Design the swinging toothed arm of an ankle cuff. Datum: its pivot; angles from X, tether at 90°. It closes anticlockwise and must also pass right round.

- Journal 5.85 mm; side plates 6 mm apart.
- Fixed arm: inside half circle, radius 35, centre 42 mm out at 97.5°, on the far side.
- Two pawls, 0.6 to 2.9 mm either side of the middle plane, each with three teeth at 81, 84 and 87°, tips at radius 84.25, holding flanks undercut 10°.
- Between them a 1 mm plate, edge at radius 84.7; solid frame beyond 86.2.
- Both side plates carry ridges 2 mm wide, 0.8 high, on radius 81.7. They must stop the bow drawing inward by more than 0.3 mm.

Locked girth must span 210 to 260 mm in steps of 5 mm or less. An ankle pulls 2,220 N across the loop, half of it at each end of the bow. Sweat and rain. 40,000 a year.

The bow mirrors the fixed arm: a half circle of 35 mm inside radius, 14 mm wide. It is C45, blanked from 6 mm strip, then broached, milled, hardened and nickel plated. At 5.7 mm thick, the bar sees 1,110 × 42 / 186 = 250 MPa. Square long edges could cut the ankle under that pull, so those of the half circle, inside and outside, and of the tail's inner face have a radius of 0.5 mm, milled before hardening. It stops at the hub, which the side plates cover, and runs out in the tail's taper. The tail's last 5 mm stay square, but are clear of the ankle at every girth up to 260 mm.

Twenty-two teeth, 3° apart, change the girth by 84 × 0.0524 = 4.4 mm a step. With the shoulder behind them, they hold from 291 to 185 mm. Their tips, at radius 85.5, overlap the pawls by 1.25 mm and clear the frame by 0.7. A 2 mm groove parts them into two rows, so the middle plate can run between.

Hub pads, 13 mm wide and ground to 5.94 mm, keep the open bow in its plane. The tail can still sag 0.06 / 13 × 82 = 0.4 mm, so both its faces taper by 1 mm to find the gap.

Side grooves, 2.6 mm wide and 0.9 deep on radius 81.6, take the ridges with 0.2 mm of inward play. Nothing on the bow stops it from passing through.

The part in FreeCAD (millimetres):

```python
"""Bow."""

from math import cos, degrees, radians, sin, tan
import FreeCAD as App
import Part
from FreeCAD import Vector

SPACER_T = 2.5
PARTITION_T = 1
PLAY = 0.15
GAP = 2 * SPACER_T + PARTITION_T
INSIDE_R, ARM_W = 35, 14
OUTSIDE_R, MIDDLE_R = INSIDE_R + ARM_W, INSIDE_R + ARM_W / 2
BOW_ANGLE = 100
TIP_R, ROOT_R, TAIL_R, TAIL_END, TAIL_ROUND = 85.5, 84.1, 77, 137.5, 2.5
FIRST_TOOTH, PITCH, UNDERCUT, CREST, VALLEY = 132, 3, 10, 0.2, 0.6  # degrees
NOTCH_ANGLE, NOTCH_R, ROOT_FILLET, TIP_FILLET = 38.5, 3, 0.3, 0.15
GROOVE_R, GROOVE_W = 81.6, 2.6  # its outer flank runs 0.2 from the side plates' ridges, which hold the teeth in mesh
BOW_T, TEETH, GROOVE_H = GAP - 2 * PLAY, 22, 0.9
LAST_TOOTH = FIRST_TOOTH - TEETH * PITCH
SPLIT_W, SPLIT_R = 2, 84  # groove between the two tooth rows
LEAD_L, LEAD_H = 7.5, 1  # both faces of the tail taper, to find the gap between the side plates
HUB_D, HUB_T = 13, GAP - 0.06  # ground pads that keep the open bow in its plane
PIVOT_D = 6
EDGE_R, EDGE_SHY = 0.5, 0.01  # long edges, for the ankle's sake; the cutter stands off a little, to leave no step in the faces
ORIGIN, Z_AXIS = Vector(0, 0, 0), Vector(0, 0, 1)


def polar(r, angle, about=ORIGIN):
    return about + Vector(r * cos(radians(angle)), r * sin(radians(angle)), 0)


BOW_AT = polar(MIDDLE_R, BOW_ANGLE)
NOTCH = polar(OUTSIDE_R, NOTCH_ANGLE, BOW_AT)


def line(a, b):
    return Part.LineSegment(a, b).toShape()


def arc(a, middle, b):
    return Part.Arc(a, middle, b).toShape()


def teeth(first, count):
    """Corners of ratchet teeth, anticlockwise from the foot of the first steep flank; the undercut draws the pawl in under load."""
    hook = degrees((TIP_R - ROOT_R) * tan(radians(UNDERCUT)) / ROOT_R)
    crest = [(TIP_R, 0, TIP_FILLET), (TIP_R, CREST, TIP_FILLET)]
    form = [(ROOT_R, hook, ROOT_FILLET), *crest, (ROOT_R, PITCH + hook - VALLEY, 0)]
    return [(polar(r, first + k * PITCH + angle), radius) for k in range(count) for r, angle, radius in form]


def rack():
    return teeth(LAST_TOOTH, TEETH + 1)[1:-1]


def rounded_polyline(start, corners, end):
    """Lines from start to end, with each corner (point, radius) rounded."""
    points = [start, *(point for point, _ in corners), end]
    edges, at = [], start
    for before, corner, after, (_, radius) in zip(points, points[1:], points[2:], corners):
        if not radius:
            edges.append(line(at, corner))
            at = corner
            continue
        back, ahead = (before - corner).normalize(), (after - corner).normalize()
        half = back.getAngle(ahead) / 2
        trim = radius / tan(half)
        a, b = corner + back * trim, corner + ahead * trim
        middle = corner + (back + ahead).normalize() * (radius / sin(half) - radius)
        edges += [line(at, a), arc(a, middle, b)]
        at = b
    return [*edges, line(at, end)]


def rounding(centre, wall, side, start, end):
    """Cutters for both long edges of a wall of that radius; side is 1 if the bar lies outside the wall, -1 if inside."""
    cutters, bend = [], EDGE_R * sin(radians(45))
    for up in (1, -1):
        x, z = wall + side * (EDGE_R - EDGE_SHY), up * (BOW_T / 2 - EDGE_R + EDGE_SHY)
        a, b = Vector(x - side * EDGE_R, 0, z), Vector(x, 0, z + up * EDGE_R)
        c = Vector(x, 0, z + up * 2 * EDGE_R)
        d = Vector(x - side * 2 * EDGE_R, 0, z + up * 2 * EDGE_R)
        e = Vector(x - side * 2 * EDGE_R, 0, z)
        middle = Vector(x - side * bend, 0, z + up * bend)
        profile = Part.Face(Part.Wire([arc(a, middle, b), line(b, c), line(c, d), line(d, e), line(e, a)]))
        cutter = profile.revolve(ORIGIN, Z_AXIS, end - start)
        cutters.append(cutter.rotated(ORIGIN, Z_AXIS, start).translated(centre))
    return cutters


def bow_outline(rim):
    """The bar, with those corners along its toothed arc."""
    throat, tail = polar(TAIL_R, BOW_ANGLE), polar(TAIL_R, FIRST_TOOTH + PITCH)
    corners = [*rim, *((polar(r, TAIL_END), TAIL_ROUND) for r in (GROOVE_R, TAIL_R))]
    heel, inner = polar(ARM_W / 2, BOW_ANGLE + 180), polar(ARM_W / 2, BOW_ANGLE)
    return Part.Wire([
        arc(heel, polar(OUTSIDE_R, (BOW_ANGLE - 180 + NOTCH_ANGLE) / 2, BOW_AT), NOTCH),
        *rounded_polyline(NOTCH, corners, tail),
        arc(tail, polar(TAIL_R, (FIRST_TOOTH + PITCH + BOW_ANGLE) / 2), throat),
        arc(throat, polar(INSIDE_R, BOW_ANGLE - 90, BOW_AT), inner),
        arc(inner, polar(ARM_W / 2, BOW_ANGLE + 90), heel),
    ])


def ring(inside_r, outside_r, height, z):
    """Ring about the pivot, centred on that z."""
    base = Vector(0, 0, z - height / 2)
    return Part.makeCylinder(outside_r, height, base).cut(Part.makeCylinder(inside_r, height, base))


bow = Part.Face(bow_outline(rack())).extrude(Vector(0, 0, BOW_T)).translated(Vector(0, 0, -BOW_T / 2))
notch_edge = min(bow.Edges, key=lambda edge: edge.CenterOfMass.distanceToPoint(NOTCH))
bow = bow.makeFillet(NOTCH_R, [notch_edge])
bow = bow.fuse(Part.makeCylinder(HUB_D / 2, HUB_T, Vector(0, 0, -HUB_T / 2)))
bow = bow.cut(Part.makeCylinder(PIVOT_D / 2, 2 * HUB_T, Vector(0, 0, -HUB_T)))

for side in (1, -1):
    x = GROOVE_R - ARM_W / 2
    corners = [
        Vector(x, -LEAD_L, side * BOW_T / 2),
        Vector(x, 0, side * (BOW_T / 2 - LEAD_H)),
        Vector(x, 0, side * BOW_T / 2),
    ]
    lead = Part.Face(Part.makePolygon([*corners, corners[0]])).extrude(Vector(ARM_W, 0, 0))
    bow = bow.cut(lead.rotated(ORIGIN, Z_AXIS, TAIL_END))

for edges in (  # they stop just short of the hub pads and of the notch
    (BOW_AT, INSIDE_R, 1, BOW_ANGLE - 178, BOW_ANGLE),
    (BOW_AT, OUTSIDE_R, -1, BOW_ANGLE - 178, NOTCH_ANGLE - 3),
    (ORIGIN, TAIL_R, 1, BOW_ANGLE, FIRST_TOOTH + PITCH),
):
    for cutter in rounding(*edges):
        bow = bow.cut(cutter)

for z in (BOW_T / 2, -BOW_T / 2):
    bow = bow.cut(ring(GROOVE_R - GROOVE_W / 2, GROOVE_R + GROOVE_W / 2, 2 * GROOVE_H, z))
split = ring(SPLIT_R, SPLIT_R + ARM_W, SPLIT_W, 0)

result = bow.cut(split)
Part.show(result)
```
